A 22 mm stem passes through the lid of a vacuum valve and is sealed by a bellows. This part joins the bellows to the lid and holds the stem's guide bush. Heights are from the lid's top.

- Lid: 304, with a 41 mm bore through its top 4 mm, and below that a 44 mm recess for access.
- Bellows: 316L diaphragms 0.1 mm thick, 42 mm outside, 28 mm inside. It starts at 35 mm and is welded on.
- Bush: 26 × 14 mm, with a rim 33.5 × 2 mm at its lower end. It slips in from below and must stay in. A slot along its bore, 3 mm wide and 0.7 mm deep, vents the bellows.
- At full lift, the stem's lower joint rises to 15 mm. It needs 31 mm of diameter.
- The parts around it leave a 45 mm bore.
- Vacuum inside, one atmosphere outside. No trapped gas, and no rubber.
- 300 a year.

Both joints are welds, so the ends are shaped for welding. At the top, a lip 0.5 mm thick and 42 mm across matches the bellows' edge. A groove 2 mm wide, down to 38 mm, lies behind it and keeps the heat of the weld in the lip, next to diaphragms of only 0.1 mm. At the bottom, a 40.95 mm neck, 4 mm long, drops through the lid's bore and ends level with the recess, where it is welded from the vacuum side. Its mouth is opened to 37 mm, which leaves a 2 mm wall to melt.

Between them the body is 44.7 mm across and rests on the lid. Its 34 mm bore takes the rising joint. The top 14 mm narrows to 26 mm for the bush, whose rim meets that shoulder; a circlip groove below holds it with 0.2 mm of play.

304 suits the lid and the bellows. Neck, shoulder and bores are turned in one chucking, so the bush sits true to the lid.

The model, in OpenSCAD:

```openscad
// Bellows flange. Its neck passes through the lid (the bonnet) and is welded on the vacuum side.
// z = 0 is the neck's lower end, 4 mm below the lid's top.

$fn = 96;

RUN = 0.05;
GAP = 0.2;
BONNET_T = 14;
BELLOWS_D = 42;
LIP_T = 0.5;
LIP_GROOVE_D = 38;
LIP_GROOVE_W = 2;
HAT_D = 44.7;
HAT_H = 39;
HAT_BORE = 34;
HAT_MOUTH = 37;
HAT_MOUTH_L = 3;
BONNET_BORE = 41;
WELD_SINK = 10;
HAT_NECK_L = BONNET_T - WELD_SINK;
BUSH_D = 26;
BUSH_L = 14;
BUSH_RIM_T = 2;
// DIN 472, for a bore of 34
CIRCLIP_D = 35.7;
CIRCLIP_T = 1.5;
CIRCLIP_GROOVE = 1.6;
CIRCLIP_AT = HAT_H - BUSH_L - BUSH_RIM_T - GAP - CIRCLIP_T;
eps = 0.01;

// A stepped round along z, from start through each [diameter, end].
module steps(start, lengths) {
    for (i = [0 : len(lengths) - 1]) {
        z = i == 0 ? start : lengths[i - 1][1];
        translate([0, 0, z])
            cylinder(d = lengths[i][0], h = lengths[i][1] - z);
    }
}

difference() {
    steps(0, [
        [BONNET_BORE - RUN, HAT_NECK_L],
        [HAT_D, HAT_H - LIP_T - LIP_GROOVE_W],
        [LIP_GROOVE_D, HAT_H - LIP_T],
        [BELLOWS_D, HAT_H]
    ]);
    translate([0, 0, -eps]) {
        cylinder(d = BUSH_D, h = HAT_H + 2 * eps);
        cylinder(d = HAT_BORE, h = HAT_H - BUSH_L + eps);
        cylinder(d = HAT_MOUTH, h = HAT_MOUTH_L + eps);
    }
    translate([0, 0, CIRCLIP_AT])
        cylinder(d = CIRCLIP_D, h = CIRCLIP_GROOVE);
}
```
